On the inner end of a rover's rocker shaft sits an arm that limits the swing to 15° either way. The shaft is 20 mm with a 14 mm bore, and has flats 18 mm apart above and below. A 4.4 mm wide upright notch in its side, with its floor 8.8 mm from the axis and its middle 6 mm from the bearing block's face, is there to keep the shaft from drawing out. Two 10 mm rubber buffers, 6 mm long, stand on that face 30 mm from the axis, 36.5° to each side of straight down; a 1 mm shim lies between face and arm. The stop must take 25 N m. The arm's free face carries an arc magnet of 11.5 and 15.5 mm radius, 90° wide and centred at the bottom. Tools reach it only from straight above. Four a year.

One screw from above has to do three jobs: clamp the arm, take the play out of the flats and hold the shaft. I mill the arm from 10 mm 6061-T6 and slit its hub by 3 mm on one side. An upright M4 screw crosses the slit 11 mm from the axis, so its side lies 1 mm inside the shaft's outline, in the notch. The upper part has a clearance hole and the lower part the thread.

With the buffers at 36.5°, a 12 mm wide arm touches at 15°, because (12 + 10) / 2 = 11 mm is 21.5° at a 30 mm radius. The arm's flat side meets the buffer 30 × cos 21.5° = 27.9 mm from the axis, so the load there is 25 / 0.0279 = 896 N. At the hub's edge, 11.9 mm away, that gives 44 MPa on 12 × 10 mm. Below the shaft the hub is squared out to 16 mm, which gives the magnet a full seat. Pressure on the short flats, which have only 2 mm of the shaft's wall behind them, is to be tested.

Two details let the clamp seat. With 2 mm corners right at the ends of its flats, the bore would overlap the shaft's sharp edges by about 0.05 mm when the flats meet. The shaft's flats are 8.7 mm wide, so I mill the bore's 9 mm wide before the corners begin; the bore's round sides still centre the arm. The fillet between hub and lug would lift the edge of the 7 mm screw head by up to 0.09 mm, so the head has an 8 mm spot face, level with the lug's top.

The model, in CadQuery:

```python
"""Stop arm, from the shaft's axis. Y is up; z = 0 is the side against the shim, 1 mm from the block's face."""

from math import radians, sqrt, tan
import cadquery as cq

PIVOT_FLATS = 18
STOP_R = 30
STOP_ARM_W = 12
STOP_ARM_T = 10
STOP_HUB_R = 15
STOP_LUG = (17, 13, -16)
STOP_SLIT = 3
COTTER_X = 11
CLEAR = {2: 2.4, 2.5: 2.9, 3: 3.4, 4: 4.5, 5: 5.5}
COTTER_CLEAR = 19


def drill_point(d):
    return d / 2 / tan(radians(59))


def stop_arm_body():
    side, high, low = STOP_LUG
    half, end = STOP_ARM_W / 2, -STOP_R - 2
    return (
        cq.Workplane("XY")
        .moveTo(-STOP_HUB_R, 0)
        .lineTo(-STOP_HUB_R, low)
        .lineTo(-half, low)
        .lineTo(-half, end)
        .threePointArc((0, end - half), (half, end))
        .lineTo(half, low)
        .lineTo(side, low)
        .lineTo(side, high)
        .lineTo(sqrt(STOP_HUB_R**2 - high**2), high)
        .threePointArc((0, STOP_HUB_R), (-STOP_HUB_R, 0))
        .close()
        .extrude(STOP_ARM_T)
        .edges("|Z")
        .filter(lambda e: abs(e.Center().y - low) < 0.01 or abs(e.Center().y - high) < 0.01)
        .fillet(2.8)
    )


def stop_arm_bore():
    flats = cq.Workplane("XY").rect(22, PIVOT_FLATS + 0.1).extrude(STOP_ARM_T)
    # carries the flats past the shaft's edges before the corners begin
    relief = cq.Workplane("XY").rect(13, PIVOT_FLATS + 0.1).extrude(STOP_ARM_T).edges("|Z").fillet(2)
    return cq.Workplane("XY").circle(10.05).extrude(STOP_ARM_T).intersect(flats).union(relief)


def cotter_hole():
    top = (COTTER_X, STOP_LUG[1], STOP_ARM_T / 2)
    r = CLEAR[4] / 2
    # a spot face for the screw's head, level with the lug's top
    spot_face = cq.Workplane("XZ", origin=top).circle(4).extrude(-1)
    clearance = (
        cq.Workplane("XY", origin=top)
        .polyline([(0, 0), (r, 0), (r, -COTTER_CLEAR), (0, -COTTER_CLEAR - drill_point(CLEAR[4]))])
        .close()
        .revolve(360, (0, 0, 0), (0, 1, 0))
    )
    thread = cq.Workplane("XZ", origin=top).circle(2).extrude(STOP_LUG[1] - STOP_LUG[2])
    return spot_face, clearance, thread


arm = stop_arm_body().cut(stop_arm_bore())
arm = arm.cut(cq.Workplane("XY").box(STOP_LUG[0], STOP_SLIT, STOP_ARM_T, centered=(False, True, False)))
for tool in cotter_hole():
    arm = arm.cut(tool)

result = arm
```
